Needed: the steered carrier of a field robot's wheel, four a year. It swings in a fork on two upright pins while a drive joint turns inside it.

Datum: the steering axis where it crosses the axle; z outward, x toward the track rod, y upright.
- Fork: bush faces at y ±20.05. The pins are 6 mm shoulder screws with M5 threads.
- Universal joint: 16 mm across, centred on the datum, bending up to 34° in the level plane.
- Two wheel bearings, 12 × 24 × 6 mm, with inner rings starting at z 22 and z 36 and an 8 mm spacer between them. The wheel nut clamps the inner rings; the balls mustn't carry that force.
- Hub flange, 44 mm across, at z 43.
- Steering arm: seated at x 20, with M4 screws at z 8 and 16.5.
- Wheel load: 180 N at z 22, in shocks.
- Mud and water.

Both bearing seats must share one axis, so this is a turned piece, bored in 6061. Flats and threads follow.

The seats are 23.99 mm. The shoulder between them is 7.9 mm long against the 8 mm spacer, so the nut's force runs through the inner rings and leaves the balls 0.1 mm of play. With the wheel's load at z 22, the inner bearing takes 180 × 17 / 14 = 219 N.

Inboard, a 25 mm bore houses the joint. Bent by more than about 25°, the joint would strike the bore's rim, so I mill an 18 mm high relief across the inner end, 1 mm clear of the joint above and below.

The body is 44 mm across, with flats 20 mm from the centre at top, bottom and toward the arm. They seat pins and arm squarely and leave 7.5 mm of wall for the threads. Past z 22 it tapers to 32 mm, and it ends 1 mm short of the hub's flange.

Through that gap and the open inner end, mud and water reach both bearings, and nothing on this part keeps them out. So I choose bearings with rubber seals on both sides, 6901-2RS, which fit the same seats; open or steel-shielded ones would let the grit in. The seals drag a little on the inner rings. They hold off splashes and mud, but not a pressure washer's jet.

CAD program (CadQuery, mm):

```python
"""Knuckle."""

import cadquery as cq

LEAD_IN = 0.4
PLAY = 0.1  # end float of pivots and wheel bearings
B6901 = (12, 15.8, 24, 6)  # 6901-2RS: rubber seals on both sides, as mud reaches both bearings
SEAT_6901 = B6901[2] - 0.01
WHEEL_BEARINGS, KNUCKLE_Z = (22, 36), (-8, 42)
KNUCKLE_D, KNUCKLE_NOSE, KNUCKLE_BORE, KNUCKLE_FLAT, KNUCKLE_STEP, RELIEF_W = 44, 32, 25, 20, 22, 18
ARM_SCREWS = (8, 16.5)

KNUCKLE_PROFILE = [
    (KNUCKLE_BORE / 2, KNUCKLE_Z[0] + LEAD_IN),
    (KNUCKLE_BORE / 2 + LEAD_IN, KNUCKLE_Z[0]),
    (KNUCKLE_D / 2 - 1, KNUCKLE_Z[0]),
    (KNUCKLE_D / 2, KNUCKLE_Z[0] + 1),
    (KNUCKLE_D / 2, KNUCKLE_STEP),
    (KNUCKLE_NOSE / 2, KNUCKLE_STEP + 6),
]
SEAT_FLOORS = (WHEEL_BEARINGS[0] + B6901[3], WHEEL_BEARINGS[1] - PLAY)  # the spacer is longer than the shoulder, so that the balls carry none of the nut's force
BEARING_SEATS = [
    (KNUCKLE_NOSE / 2, KNUCKLE_Z[1] - 1),
    (KNUCKLE_NOSE / 2 - 1, KNUCKLE_Z[1]),
    (SEAT_6901 / 2 + LEAD_IN, KNUCKLE_Z[1]),
    (SEAT_6901 / 2, KNUCKLE_Z[1] - LEAD_IN),
    (SEAT_6901 / 2, SEAT_FLOORS[1]),
    (10.5, SEAT_FLOORS[1]),
    (10.5, SEAT_FLOORS[0]),
    (SEAT_6901 / 2, SEAT_FLOORS[0]),
    (SEAT_6901 / 2, WHEEL_BEARINGS[0]),
    (KNUCKLE_BORE / 2, WHEEL_BEARINGS[0] - 1),
]

knuckle = (
    cq.Workplane("XZ")
    .polyline(KNUCKLE_PROFILE + BEARING_SEATS)
    .close()
    .revolve(360, (0, 0, 0), (0, 1, 0))
)

flats = (
    cq.Workplane("XY", origin=(0, 0, KNUCKLE_Z[0]))
    .moveTo(-40, -KNUCKLE_FLAT)
    .lineTo(KNUCKLE_FLAT, -KNUCKLE_FLAT)
    .lineTo(KNUCKLE_FLAT, KNUCKLE_FLAT)
    .lineTo(-40, KNUCKLE_FLAT)
    .close()
    .extrude(KNUCKLE_Z[1] - KNUCKLE_Z[0])
)
knuckle = knuckle.intersect(flats)

# the universal joint swings in this relief
relief = cq.Workplane("XY", origin=(0, 0, KNUCKLE_Z[0])).rect(80, RELIEF_W).extrude(-KNUCKLE_Z[0])
knuckle = knuckle.cut(relief)

# M5 for the kingpins
knuckle = knuckle.cut(cq.Workplane("XZ").circle(5 / 2).extrude(40, both=True))

# M4
arm_screws = cq.Workplane("YZ").pushPoints([(0, z) for z in ARM_SCREWS]).circle(4 / 2).extrude(40)
knuckle = knuckle.cut(arm_screws)

result = knuckle
```
